Fitters working at a mannequin need somewhere to drop pins, tape and shears, about 1 kg together. Please design the open tray for them. It rides on a flat bracket that swings round the stand's column.

The bracket ends in a disc 120 mm across, whose centre is 215 mm from the column's axis. The column's cover is 103 mm in diameter at that height. A post with a foot 28 mm across stands in the middle of the tray, and an M8 screw comes up through the bracket and pulls the post down, with the tray between.

Pins must be easy to sweep up with a finger, and nothing may snag cloth. It is handled all day indoors. We build 100 a year.

The column leaves room for a tray of up to about 320 mm. A top of 268 mm keeps 29 mm clear of the cover, enough for fingers, and a height of 46 mm holds shears without hiding pins.

A round dish suits spinning: one former makes 100 a year, where a drawing die would cost far more. The sheet is 2 mm aluminium 5052, which spins well and is stiff enough for 1 kg on a 120 mm seat.

The floor is 248 mm across, so the wall leans out by 10 mm over its height. It meets the floor in a 4 mm inside radius, from which a finger can roll a pin up the wall. The rim is plain. A 9 mm hole in the centre passes the M8 screw, which clamps the floor between bracket and post. Tumbling takes off the burrs, and powder coating gives cloth a smooth surface.

The model, in OpenSCAD:

```openscad
// Tray.

$fn = 360;

TRAY_D = 268;
TRAY_FLOOR_D = 248;
TRAY_H = 46;
TRAY_T = 2;
TRAY_CORNER = 4;
CLEAR_8 = 9;  // clearance hole for M8

eps = 0.01;

function unit(v) = v / norm(v);

// Points of the arc that rounds the corner at c, on the way from a to b.
function fillet(a, c, b, r, steps = 24) =
    let (
        u = unit(a - c),
        v = unit(b - c),
        half = acos(u * v) / 2,
        centre = c + unit(u + v) * r / sin(half),
        from = c + u * r / tan(half) - centre,
        start = atan2(from.y, from.x),
        sweep = sign(u.y * v.x - u.x * v.y) * (180 - 2 * half)
    )
    [for (i = [0 : steps])
        centre + r * [cos(start + sweep * i / steps), sin(start + sweep * i / steps)]];

module dish(floor_d, top_d, height, corner, t) {
    lean = (top_d - floor_d) / 2 / height;
    outer = [[0, 0], [floor_d / 2 - lean * t, 0], [top_d / 2, height - lean * t]];
    inner = [[top_d / 2 - t, height], [floor_d / 2 - t, t], [0, t]];

    rotate_extrude()
        polygon(concat(
            [outer[0]],
            fillet(outer[0], outer[1], outer[2], corner + t),
            [outer[2], inner[0]],
            fillet(inner[0], inner[1], inner[2], corner),
            [inner[2]]
        ));
}

difference() {
    dish(TRAY_FLOOR_D, TRAY_D, TRAY_H, TRAY_CORNER, TRAY_T);
    translate([0, 0, -eps])
        cylinder(d = CLEAR_8, h = TRAY_T + 2 * eps);
}
```
